Each of a truck's two lift cylinders pushes its inner mast up through a lug. Please design that lug; we need 400 a year.

Datum: the cylinder rod's axis, at the rod's upper end face. The rod is 40 mm in diameter and has an M16 thread in its end, 32 mm deep. A 55 mm long M16 screw from above keeps the two together. The mast frame offers a vertical steel face at x = -47, which reaches from y = -42 to 69 at this height.

At relief pressure the rod pushes with 29.5 kN. The fixed outer mast passes at x = 68, and the rear flange of its rail stands ahead at y = 50, from x = 4.5 outward. A rail of the inner mast lies ahead at y = 69. The lug is used at every lift, indoors.

The rod pushes 47 mm outside the frame's face, so the lug is a short bracket in bending: 29.5 kN x 0.047 m = 1.39 kN m. I make it a thick flat block, cut from plate and welded on edgewise.

At 31.75 x 68 mm its root sees about 121 MPa, about a third of S355's yield; how the welds stand repeated lifts is to be tested. The thickness also helps the weld: the upper and lower seams stand 32 mm apart and share the moment as a pair of 44 kN forces, each over 68 mm of length.

The hole is 17.5 mm, which lets the M16 screw find the rod when the frames don't quite agree. With a 55 mm screw, 23 mm of thread enter the rod. The lug ends 32 mm outside the axis with corners of 20 mm radius, and so stays 36 mm clear of the outer mast at its side. Its front edge, at y = 34, passes the flange of the outer rail with 16 mm to spare.

The model, in CadQuery:

```python
"""Lift lug."""

import cadquery as cq

T19 = 19.05
T32 = 31.75
CLEAR = {3: 3.4, 4: 4.5, 5: 5.5, 6: 6.6, 8: 9, 10: 11, 12: 13.5, 16: 17.5}  # clearance holes
LIFT_X = 362
CHEEK_X = (225, 296)


def make_lift_lug():
    start = CHEEK_X[1] + T19 - LIFT_X
    seat = (
        cq.Workplane("XY")
        .polyline([(start, -34), (32, -34), (32, 34), (start, 34)])
        .close()
        .extrude(T32)
        .edges("|Z and >X")
        .fillet(20)
        .faces(">Z")
        .workplane(origin=(0, 0, 0))
        .hole(CLEAR[16])
    )
    return seat


result = make_lift_lug()
```
